Each phase of a 24-tooth motor has eight coils in series. Half of all the coils turn this way round their tooth.

- The tooth is 3 mm wide and 10.85 mm long, with 0.2 mm of epoxy on it. Teeth stand 15° apart.
- Measured from the motor's axis, the slot runs from 25.7 mm to the tooth's shoe at 30.1 mm, also coated 0.2 mm. Each coil may fill its slot up to the middle. The slot's mouth, between two shoes, is 1.8 mm wide before coating.
- Behind the core a rotor disc spins 3.85 mm away. In front there are 4.7 mm to a wall, shared with 1.2 mm leads.
- Fourteen turns are needed for the voltage.
- Phase current is 7 A steady and 23 A for 1 s, as amplitudes; a phase may have 0.27 ohm at most.
- Wire of 0.53 or 0.56 mm is not stocked.
- Both ends must leave at the front.
- 120,000 a year.

Resistance and slot room pull against each other. I use enamelled copper of 0.6 mm. A coil takes 0.48 m, so eight have 8 x 0.48 x 0.0175 / 0.283 = 0.24 ohm.

The slot is 4.0 mm deep between its coatings. Six turns at 0.64 mm pitch take 3.84 mm, so the layers have six, six and two turns. Three layers reach 2.17 mm from the tooth. Half the slot is only about 1.9 mm wide near its floor, but 2.2 mm from 28 mm radius outward, so the two last turns lie there.

The wire starts at the shoe, runs down the first layer, up the second and a little way down the third. Each turn ends in a short jog to the next. Over the core's ends the coil stands out 2.17 mm, which leaves 1.7 mm to the rotor's disc.

Both ends leave at the front. A start that was only a 0.3 mm stub in the slot would end 0.37 mm behind the core's front face and point to the rear, and the shoe leaves no room to lead it out. So the start comes in from the front: it begins 2.17 mm in front of the core, where the tail ends, passes the second layer on the shoe's side and bends into the first turn while still in front of the core. It has room there, between the coil at 29.9 mm radius and the rotor's magnets at 31.3 mm: it reaches 30.6 mm, which leaves 0.7 mm to the magnets. I ask the designer of the motor's wiring to join each start there, at 30.3 mm radius.

It is wound straight onto the tooth, so nothing has to pass the narrow slot mouth afterwards.

The part in build123d (millimetres):

```python
"""Stator coil. Fourteen turns of enamelled wire round a tooth that lies along z.
The shoe is toward +z and the motor's front toward +x; z = 0 is 26.06 mm from the motor's axis, and x = 0 is the middle of the core."""

import math
from build123d import *

START_JOG = 30  # degrees that the wire's start bends, from the shoe's side of the second layer down to the first turn
LAMINATIONS = 31
LAMINATION_T = 0.35
STACK_L = LAMINATIONS * LAMINATION_T
TOOTH_W = 3
WIRE_D, WIRE_PITCH, COIL_LAYERS, LAYER_TURNS, TOP_TURNS, STAND_OFF, COIL_CORNER, JOG = 0.6, 0.64, 3, 6, 2, 0.25, 0.32, 15
COIL_SIDE, COIL_END = (size + 2 * (STAND_OFF - COIL_CORNER) for size in (STACK_L, TOOTH_W))
COIL_BUILD = COIL_LAYERS * WIRE_PITCH
COIL_START = (COIL_SIDE / 2 + COIL_CORNER + COIL_BUILD, -(TOOTH_W + WIRE_PITCH) / 2 - STAND_OFF, (LAYER_TURNS + 0.5) * WIRE_PITCH)


def coil_moves():
    """The winding's feeds, bends and turns about the wire. Each turn ends with a jog: down the first layer from the shoe,
    out, up the second, and down again in a short third one, where the slot is wide."""
    jog_r, start_r = (WIRE_PITCH / 2 / (1 - math.cos(math.radians(angle))) for angle in (JOG, START_JOG))
    straight, moves = COIL_SIDE - 2 * jog_r * math.sin(math.radians(JOG)), []
    down, out, up = (0, 0, -90, 0.95), (0, 0, 180, 0.5), (1, 0, 90, 0.05)  # layer, step to the next, way of the jog, its place
    step, top = (1, 1, -90, 0.5), (2, 0, -90, 0.5)
    for layer, rise, way, place in [down] * (LAYER_TURNS - 1) + [out] + [up] * (LAYER_TURNS - 1) + [step] + [top] * TOP_TURNS:
        corner = ("BEND", 90, COIL_CORNER + (layer + 0.5) * WIRE_PITCH)
        moves += [corner, ("FEED", COIL_END), corner, ("FEED", COIL_SIDE), corner, ("FEED", COIL_END + rise * WIRE_PITCH), corner,
                  ("FEED", place * straight), ("TURN", way), ("BEND", JOG, jog_r), ("TURN", 180), ("BEND", JOG, jog_r),
                  ("TURN", 180 - way), ("FEED", (1 - place) * straight)]
    # The start comes in from the front, in place of the first turn's first bend and feed
    aside = ("FEED", COIL_END / 2 - start_r * math.sin(math.radians(START_JOG)))
    start = [("FEED", COIL_BUILD - COIL_CORNER - WIRE_PITCH), moves[0], aside, ("TURN", 90), ("BEND", START_JOG, start_r),
             ("TURN", 180), ("BEND", START_JOG, start_r), ("TURN", -90), aside]
    return [*start, *moves[2:-1], ("FEED", moves[-1][1] + COIL_CORNER + COIL_BUILD)]  # the tail stands out at the front


point, ahead, inward, path = Vector(COIL_START), Vector(-1, 0, 0), Vector(0, 1, 0), []
for word, size, *radius in coil_moves():
    if word == "TURN":
        inward = inward.rotate(Axis((0, 0, 0), ahead), size)
    elif word == "FEED":
        path.append(Edge.make_line(point, point + ahead * size))
    else:
        about = Axis((0, 0, 0), ahead.cross(inward))
        path.append(Edge.make_tangent_arc(point, ahead, point + (inward - inward.rotate(about, size)) * radius[0]))
        ahead, inward = ahead.rotate(about, size), inward.rotate(about, size)
    point = path[-1] @ 1
with BuildPart() as coil:
    with BuildSketch(Plane(COIL_START, z_dir=(-1, 0, 0))):
        Circle(WIRE_D / 2)
    sweep(path=Wire(path))

result = coil.part
```
